- Takes the pull of an underwater crawler's tether at the rear and holds the inlet for its plug.
- Datum: the middle of the rear cross tube's rear face. The tube is 40 mm square and its centre lies 275 mm above the ground.
- Fixing points: two M8 bolts through the tube, 60 mm to each side.
- Shackle: 16 mm pin, set vertically. It pulls straight back with up to 1,800 N, and must act less than 300 mm above the ground, or the crawler may tip.
- Inlet: 5/8-18 thread (15.9 mm), fixed with a jam nut, facing back. It has a moulded 9 mm lead with a larger fitting at its far end. The plug is 28 mm across and needs a hand's room above the shackle.
- Trim weights leave 240 mm of width.
- Seawater. Twelve a year.

One folded plate does both jobs. Its upright part lies on the tube, and its foot reaches 80 mm back with an 18 mm eye for the shackle's pin. The foot lies 37 mm below the bolts, 238 mm above the ground, so the pull stays low. The inlet sits 70 mm above the bolts, clear of the shackle.

The pull bends the plate at the bolts: 1,800 × 37 = 66.6 N m. With a width of 160 mm less two 9 mm holes, 6 mm of plate has a modulus of 852 mm³, and the stress is 78 MPa. Stainless steel 316 yields at about 205 MPa and stands the shackle's rubbing, which would soon wear off a coating.

The inlet's 16.5 mm hole opens upward into a 10 mm slot. The moulded lead drops in through it, and its end fitting need not pass the hole. Laser cutting and one fold suit twelve pieces a year.

CAD program (build123d, mm):

```python
"""Tether anchor. The tether's strength member is shackled to the eye, so low that the tracks slip before the nose lifts; its plug goes onto the inlet above. The origin lies in the plane of the tube's rear face, level with the foot's underside and 40 below the brief's datum."""

from build123d import *

UP = (0, 0, 1)
LEFT = (1, 0, 0)
REAR = (0, 1, 0)
SIDES = (1, -1)  # left, right
ON = (Align.CENTER, Align.CENTER, Align.MIN)
UNDER = (Align.CENTER, Align.CENTER, Align.MAX)
CLEAR = {2: 2.4, 3: 3.4, 4: 4.5, 5: 5.5, 6: 6.6, 8: 9, 10: 11}
LOW_Z = 275
COMPENSATOR_BOLT_X = 60
ANCHOR_T, ANCHOR_W, ANCHOR_TOP, ANCHOR_Z, ANCHOR_REACH, ANCHOR_EYE, TETHER_Z = 6, 160, 370, 235, 80, (56, 18), 345
INLET_HOLE, INLET_SLOT = 16.5, 10  # the inlet's lead drops in through the slot


def place(origin, out=UP, along=None):
    """A place whose Z points out and whose X runs along."""
    return Plane(origin=tuple(origin), x_dir=along or (REAR if abs(out[0]) > 0.9 else LEFT), z_dir=out).location


def drill(points, d, depth, out=UP):
    """Holes into the piece being built, from a face that looks out."""
    with Locations(*[place(p, out) for p in points]):
        Cylinder(d / 2, depth, align=UNDER, mode=Mode.SUBTRACT)


def outline(corners):
    """A sketch through corners (x, y), rounded where they are (x, y, radius)."""
    with BuildSketch() as sketch:
        Polygon(*[c[:2] for c in corners], align=None)
        for x, y, *radius in corners:
            if radius:
                fillet(sketch.vertices().sort_by_distance((x, y, 0))[0], radius[0])
    return sketch.sketch


height = ANCHOR_TOP - ANCHOR_Z
with BuildPart() as part:
    with BuildSketch(Plane.YZ):
        add(outline([(0, 0, 3 * ANCHOR_T), (ANCHOR_REACH, 0), (ANCHOR_REACH, ANCHOR_T), (ANCHOR_T, ANCHOR_T, 2 * ANCHOR_T), (ANCHOR_T, height), (0, height)]))
    extrude(amount=ANCHOR_W / 2, both=True)
    drill([(s * COMPENSATOR_BOLT_X, ANCHOR_T, LOW_Z - ANCHOR_Z) for s in SIDES], CLEAR[8], ANCHOR_T, REAR)
    drill([(0, ANCHOR_T, TETHER_Z - ANCHOR_Z)], INLET_HOLE, ANCHOR_T, REAR)
    with Locations((0, ANCHOR_T / 2, TETHER_Z - ANCHOR_Z)):
        Box(INLET_SLOT, ANCHOR_T, height, align=ON, mode=Mode.SUBTRACT)
    drill([(0, ANCHOR_EYE[0], ANCHOR_T)], ANCHOR_EYE[1], ANCHOR_T)

result = part.part
```
